Inside our balance a rocking lifter sets a 100 g calibration weight down and picks it up again. We need the pin on which it rocks, 20,000 a year.

The pin crosses a folded sheet bracket whose two cheeks are 1 mm thick and 30 mm apart over their outer faces, with 4.1 mm holes. The lifter's two arms, also 1 mm thick, run just inside the cheeks and have 4.2 mm holes. The pin goes in from the left, before the bracket is screwed to the base, and must not work its way out afterwards.

The lifter turns by less than 4 degrees, once each way per calibration. The weight and its hold-down spring press on it with 5 N, 68 mm from the pin; a cam close to the left arm supports it at 31 mm on the same side. That leaves 5 x 68 / 31 − 5 = 6 N on the pin, upward. The place is dry and covered.

The load is small. The cam stands close to the left arm, which therefore takes all of the 6 N and a little more; I allow 8 N. With 1.2 mm between the middle of the arm and of its cheek, that bends the pin to 8 x 1.2 / 6.3 = 1.5 MPa. The holes therefore set the diameter. At 4 mm the pin has 0.1 mm of play in the cheeks and 0.2 mm in the lifter, which turns freely.

At 20,000 a year I have it cold-headed from C10C wire, which forms the head without cutting it from thicker bar. Zinc, 5 µm thick, is enough in a dry place.

The head, 6.5 mm across and 1.5 mm thick, stops the pin at the left cheek. Beyond the right cheek a groove, 3.2 mm across and 0.7 mm wide, takes a standard E-clip. It begins 30.5 mm from the head, so there is at least 0.5 mm of end play and the clip never squeezes the cheeks onto the lifter. The shank is 33 mm long, which leaves 1.8 mm of full diameter behind the groove to hold the clip.

The part in build123d (millimetres):

```python
"""Lifter pin."""

from build123d import *

BRACKET_W = 30
PIN_D = 4
PIN_L = 33


def turned(profile):
    """Radius and height, revolved about z."""
    with BuildPart() as part:
        with BuildSketch(Plane.XZ):
            Polygon(*profile, align=None)
        revolve(axis=Axis.Z)
    return part.part


CLIP_D = 3.2
PIN_HEAD, PIN_GROOVE = (6.5, 1.5), (CLIP_D, BRACKET_W + 0.5, BRACKET_W + 1.2)

(d, z0, z1), r = PIN_GROOVE, PIN_D / 2

result = turned([(0, -PIN_HEAD[1]), (PIN_HEAD[0] / 2, -PIN_HEAD[1]), (PIN_HEAD[0] / 2, 0), (r, 0), (r, z0), (d / 2, z0), (d / 2, z1), (r, z1), (r, PIN_L), (0, PIN_L)])
```
